This is for two of our robot's five belt-driven joints: each motor needs a mount that slides to set belt tension. One design should serve both: 400 a year.

Datum: the motor's axis at mid-travel, y toward the driven pulley, millimetres. The motor has a 60 square flange, a 50 pilot and four M5 screws on a 70 circle at 45°, driven from the motor's side. The motor hangs through a casting window 62 wide and 65 high.

The casting has M4 threads at (±24, 39) and (0, −36.5), used with 9 mm washers. Travel is 1.5 each way along y. A 16 mm cam pushes on the mount's upper edge, which should be at y 47.

Below the motor's axis, a cover leaves a radius of 41.5, over the whole travel. The belt pulls about 100 N at peak torque, besides its tension.

Flat, cheap and stiff is what is needed, so the plate is laser cut from 5 mm S235, then tapped and zinc plated. Five millimetres gives the motor's M5 screws 5/0.8 = 6.25 turns of thread.

A 50.3 mm hole centres the motor's pilot. The plate is 62 mm wide and 86 long, so it bridges the window and rests on the casting above and below it.

The two upper screws run in slots 5 mm wide and 8 long, which gives the 3 mm of travel. The lower slot is open at the edge, because a closed one would need metal beyond the cover's limit. The lower end is cut to a rounded outline: its lowest corner stays within 41 mm of the axis even when the motor is at the bottom of its travel.

The upper edge is straight, so the cam can push anywhere along its middle. It leaves 4 mm of metal above the slots.

CAD program (CadQuery, mm):

```python
"""Motor plate."""

import cadquery as cq

CLEAR = {3: 3.4, 4: 4.5, 5: 5.5, 6: 6.6, 8: 8.4, 10: 11}
MOTOR_400 = {"pilot": 50, "circle": 70, "screw": 5, "screws": 4}
PLATE = 5
SLOT_TRAVEL = 3
PLATE_SLOTS = [(-24, 39), (24, 39), (0, -36.5)]  # from the motor's axis, y toward the reducer
PLATE_EDGE = {1: 22, 2: 47, 3: 47, 4: 38}


def plate_blank(corners, thickness, motor, slots, screw, notch=None):
    """A motor plate in the flat: the motor's pilot, and slots in which it slides to tension the belt."""
    blank = cq.Workplane("XY").polyline([c[:2] for c in corners]).close().extrude(thickness)
    for x, y, r in corners:
        corner = cq.selectors.NearestToPointSelector((x, y, thickness / 2))
        blank = blank.edges("|Z").edges(corner).fillet(r)

    width = CLEAR[screw] + 0.5 * (screw > 3)
    blank = (
        blank.faces(">Z").workplane(origin=(0, 0, 0))
        .hole(motor["pilot"] + 0.3)
        .pushPoints(slots).slot2D(SLOT_TRAVEL + width, width, 90).cutThruAll()
    )
    if notch:
        x, y, width = notch
        blank = blank.pushPoints([(x, y)]).slot2D(6 + width, width, 90).cutThruAll()
    return blank


def both_sides(corners):
    return corners + [(-x, y, r) for x, y, r in corners[::-1]]


def motor_plate_blank(thickness, motor):
    """Its rounded end stays inside the arm's cover over the slots' whole travel."""
    x, y = PLATE_SLOTS[2]
    corners = both_sides([(7, -39, 8), (20, -34.2, 8), (31, -25.2, 7), (31, PLATE_EDGE[2], 4)])
    return plate_blank(corners, thickness, motor, PLATE_SLOTS[:2], 4, (x, y - 1.5, 5))


motor = MOTOR_400
thickness = PLATE

result = (
    motor_plate_blank(thickness, motor)
    .faces(">Z").workplane(origin=(0, 0, 0))
    .polarArray(motor["circle"] / 2, 45, 360, motor["screws"])
    .hole(motor["screw"])
)
```
